This part joins a wheel's rim to the driven axle of an off-road carrier, and must let the wheel turn freely on that axle when a dead machine is pushed. Taking the rim's inner face as zero and outward as positive: the rim is 6 mm thick, with a 50 mm centre bore and four 9 mm holes on an 80 mm circle. The axle's seat, ground to 21.96 mm, runs from -11 to +26.1 mm, with a 10 mm cross hole at +17 mm; a washer closes its end. A fixed bearing cover ends at -13 mm. The quick-release pin is 10 × 50 mm, with a spring clip made to go round 50 mm. Peak torque is 72 N m and a wheel shock 2,400 N, in mud and wet. Yearly need: 200.

Because the hub must sometimes run as a plain bearing on the axle, I drive it only by the cross pin and give it the whole 37 mm seat as its bore. C45, turned and then milled, is hard-wearing enough for a short push, and zinc keeps off rust.

A 96 mm flange, 8 mm thick, takes the rim on four M8 threads. A 49.9 mm pilot centres it, so the bolts only clamp.

Outside the rim, from +7 mm, the boss is milled to a 40 mm square. The pin's head then seats on a flat, and the rounded corners keep the 50 mm that the clip springs over. The wall between bore and flat is 9 mm. At the peak each side pushes with 72 / (2 × 0.0155) = 2.3 kN, which is 26 MPa on 10 × 9 mm. A 36 mm nose at the back ends 2 mm short of the bearing cover.

The part in CadQuery (millimetres):

```python
"""Wheel hub. z points outward, and the rim's inner face lies at z = 94. The cross pin drives it. With the pin pulled it runs free on the greased axle, and a robot without power can be pushed."""

import math
import cadquery as cq

TRACK = 524
MOTOR_Y = 165  # upright motor axis, off the robot's middle
RIM_T = 3
WHEEL_BOLT_R = 40
WHEEL_PILOT = 50
WHEEL_AT = TRACK / 2 - MOTOR_Y
AXLE_END_D = 22
HUB_FROM, HUB_TO, HUB_D, HUB_T, HUB_NOSE, HUB_FLATS, HUB_SQUARE_TURN = 83, 120, 96, 8, 36, 40, 45
HUB_FACE = WHEEL_AT - RIM_T
HUB_PIN_D = 10
HUB_PIN_AT = 111


def chamfered(corners):
    """The points of an outline whose corners are (u, v) or (u, v, chamfer)."""
    points = []
    for k, corner in enumerate(corners):
        if len(corner) == 2:
            points.append(corner)
            continue
        for other in (corners[k - 1], corners[(k + 1) % len(corners)]):
            share = corner[2] / math.dist(corner[:2], other[:2])
            points.append(tuple(a + share * (b - a) for a, b in zip(corner[:2], other[:2])))
    return points


HUB_SECTION = [(AXLE_END_D / 2, HUB_FROM, 0.5), (HUB_NOSE / 2, HUB_FROM, 0.5), (HUB_NOSE / 2, HUB_FACE - HUB_T), (HUB_D / 2, HUB_FACE - HUB_T, 0.5), (HUB_D / 2, HUB_FACE, 0.5),
               (WHEEL_PILOT / 2 - 0.05, HUB_FACE), (WHEEL_PILOT / 2 - 0.05, HUB_TO, 1), (AXLE_END_D / 2, HUB_TO, 0.5)]
HUB_FLATS_FROM = WHEEL_AT + RIM_T + 1

hub = cq.Workplane("XZ").polyline(chamfered(HUB_SECTION)).close().revolve(360, (0, 0, 0), (0, 1, 0))

bolt_holes = (
    cq.Workplane("XY", origin=(0, 0, HUB_FACE))
    .polarArray(WHEEL_BOLT_R, 0, 360, 4)
    .circle(8 / 2)
    .extrude(-HUB_T)
)

# square boss
around_square = (
    cq.Workplane("XY", origin=(0, 0, HUB_FLATS_FROM))
    .transformed(rotate=(0, 0, HUB_SQUARE_TURN))
    .circle(WHEEL_PILOT)
    .rect(HUB_FLATS, HUB_FLATS)
    .extrude(HUB_TO - HUB_FLATS_FROM)
)

pin_hole = (
    cq.Workplane("YZ", origin=(0, 0, HUB_PIN_AT))
    .circle(HUB_PIN_D / 2)
    .extrude(HUB_FLATS / 2, both=True)
    .rotate((0, 0, 0), (0, 0, 1), HUB_SQUARE_TURN)
)

result = hub.cut(bolt_holes).cut(around_square).cut(pin_hole)
```
